The black sheet shroud round our plasma etch chamber has a flat top rim with a round opening, 412 mm across, for the lid. Behind the opening the rim narrows to a strip 29 mm deep, where people lean as they reach over the lid. Design a piece that lies on this strip and backs it up.

Measure x and y from the chamber's axis, with y to the rear.
- The rim ends at y = 235 mm. Its rear corners are cut at 45°, 268 mm from the axis.
- Brackets under the rim offer two M4 threads at x = ±170.4, y = 190.2 mm. The rim has clearance holes there.
- The lid's hinges reach back to y = 181 mm. Seen from above, stay behind them and out of the opening.

Allow for a hand pressing 100 N on the middle. The air is clean and dry. We build 200 chambers a year, with one piece each.

The piece has to stiffen a narrow strip without covering the opening or the hinges. A flat plate does that, so it is laser-cut from 4.76 mm 5052-H32 and needs no bend and no tool. Black powder coat matches the shroud.

The outline follows the rim: rear edge at y = 235 mm, 45° corners, and the opening's 206 mm radius in front. The front edge lies at y = 182 mm, just behind the hinges, with a 4 mm relief over the middle 210 mm.

At the middle only 29 mm of depth is left. With 100 N there and the screws 341 mm apart, the moment is 100 × 341 / 4 = 8.5 N m. On a section of 29 x 4.76 mm, less its rounded upper edges, that gives 79 MPa, even without help from the rim, and 5052-H32 yields at about 190 MPa.

Two 4.5 mm holes take M4 screws, which clamp plate and rim to the brackets together.

The plate must not scratch an arm that leans on it. Left plain, its front edge would end in a sharp 45° point at x = ±197 mm, so both points are rounded to a radius of 5 mm, and the plate ends at x = ±190 mm. Its upper edges would be square from the laser; a standard cutter rounds them by 1 mm ahead of the powder coat. The relief's inner corners have a radius of 2 mm, so that the cutter can follow them.

The model, in CadQuery:

```python
"""Shroud cap."""

from math import sqrt
import cadquery as cq

SHROUD_Y = 235
SHROUD_CORNER = 268
OPENING_R = 206
CAP_Y = 182
CAP_T = 4.76
CAP_SCREW = (255, 14)
POINT_R = 5
EDGE_R = 1
RELIEF_R = 2
CLEARANCE = {3: 3.4, 4: 4.5, 5: 5.5, 6: 6.6, 8: 9, 10: 11}

both = SHROUD_CORNER * sqrt(2)
half = [(both - CAP_Y, CAP_Y), (both - SHROUD_Y, SHROUD_Y)]

# the screws sit beside the shroud's 45 degree corners
screw_x = (CAP_SCREW[0] - CAP_SCREW[1]) / sqrt(2)
screw_y = (CAP_SCREW[0] + CAP_SCREW[1]) / sqrt(2)
CAP_SCREWS = [(screw_x, screw_y), (-screw_x, screw_y)]

opening = cq.Workplane("XY").circle(OPENING_R).extrude(CAP_T)
# its inner corners let the edge cutter follow
relief = (
    cq.Workplane("XY")
    .center(0, CAP_Y + 2)
    .rect(210, 4)
    .extrude(CAP_T)
    .edges("|Z and >Y")
    .fillet(RELIEF_R)
)
screw_holes = (
    cq.Workplane("XY")
    .pushPoints(CAP_SCREWS)
    .circle(CLEARANCE[4] / 2)
    .extrude(CAP_T)
)

result = (
    cq.Workplane("XY")
    .polyline(half + [(-a, b) for a, b in half[::-1]])
    .close()
    .extrude(CAP_T)
    .cut(opening)
    .cut(relief)
    # arms lean here: round the two points, then the upper edges
    .edges("<X or >X")
    .fillet(POINT_R)
    .faces(">Z")
    .edges()
    .fillet(EDGE_R)
    .cut(screw_holes)
)
```
